- The strip sweeps a pool floor beside a cleaning robot's suction inlet, where the inlet itself doesn't reach.
- Datum: the flat underside of the robot's tray, 22 mm above the pool floor.
- It sits in a groove that opens downward: 4 mm wide at the mouth, narrowing to 3.8, 27.8 mm long and 7 mm deep.
- It must touch the floor and pass over liner folds 3 mm high without lifting the robot or marking the vinyl.
- The robot travels both ways at about 8 m/min.
- It must stay in by itself, yet be replaceable by the owner.
- Chlorinated water, 5 to 32 °C.
- Needed: 200,000 a year.

The strip has to be soft at the floor and tight in its groove. One TPE moulding does both.

- The root is 4.2 mm wide and 7 mm high, a light squeeze in the groove. A barb 4.8 mm wide, 2.5 mm above the mouth, grips the wall. A firm pull draws it out, with no screw or glue.
- The blade reaches 22 mm down, so its tip just touches the floor. It tapers from 1.2 mm to 0.8 mm, which spreads the bend along it.
- A slot 1.2 mm wide splits it into two fingers of 13.4 mm. One can bend over a fold while the other keeps sweeping. The slot's end is rounded, against tearing.
- The section is symmetrical, because the robot runs both ways. That also lets the mould part in the strip's middle plane, where barb and blade come free without slides.

CAD program (build123d, mm):

```python
"""Short brush."""

import math
from functools import cache
from build123d import *

ADD = Mode.ADD
CUT = Mode.SUBTRACT
FLOOR_Z = 22
SIDE_BRUSH_L = 28
CHANNEL_W, CHANNEL_DEPTH, FINGER_T = 4, 7, (1.2, 0.8)


def outline(points):
    """A face through corners (u, v) or (u, v, radius)."""
    stops = []
    for k, corner in enumerate(points):
        p, radius = Vector(*corner[:2]), corner[2] if len(corner) > 2 else 0
        if radius <= 0:
            stops.append((p, None, p))
            continue
        a, b = ((Vector(*q[:2]) - p).normalized() for q in (points[k - 1], points[(k + 1) % len(points)]))
        half = math.radians(a.get_angle(b)) / 2
        reach = radius / math.tan(half)
        stops.append((p + a * reach, p + (a + b).normalized() * (radius / math.sin(half) - radius), p + b * reach))
    edges = []
    for (start, middle, end), following in zip(stops, stops[1:] + stops[:1]):
        edges += [Edge.make_three_point_arc(start, middle, end)] if middle else []
        edges.append(Edge.make_line(end, following[0]))
    return Face(Wire(edges))


class Prism(BasePartObject):
    """A profile of (y, z) drawn along "x", or of (x, z) along "y"."""

    def __init__(self, profile, along, start, end, mode=ADD):
        plane, way = (Plane.YZ, Vector(1, 0, 0)) if along == "x" else (Plane.XZ, Vector(0, 1, 0))
        super().__init__(Solid.extrude(Pos(way * start) * (plane * outline(profile)), way * (end - start)), mode=mode)


def brush(length, fingers):
    """Its tips sweep the floor. A finger bends over a fold of 3 mm with 0.03 N."""
    bead, tip, half, (root, end) = CHANNEL_DEPTH, -FLOOR_Z, CHANNEL_W / 2 + 0.1, FINGER_T
    flank = [(half - 0.5, bead), (half, bead - 1), (half, 4.5), (half + 0.3, 2.5), (half, 2.2), (half, 0.5), (root / 2, -1.5), (end / 2, tip)]  # with a barb that grips the channel
    with BuildPart() as strip:
        Prism(flank + [(-y, z) for y, z in reversed(flank)], "x", -length / 2, length / 2)
        with GridLocations(length / fingers, 0, fingers - 1, 1):
            Prism([(-0.6, tip - 1), (0.6, tip - 1), (0.6, -2, 0.5), (-0.6, -2, 0.5)], "y", -3, 3, CUT)
    return strip.part


@cache
def make_short_brush():
    return brush(SIDE_BRUSH_L, 2)


result = make_short_brush()
```
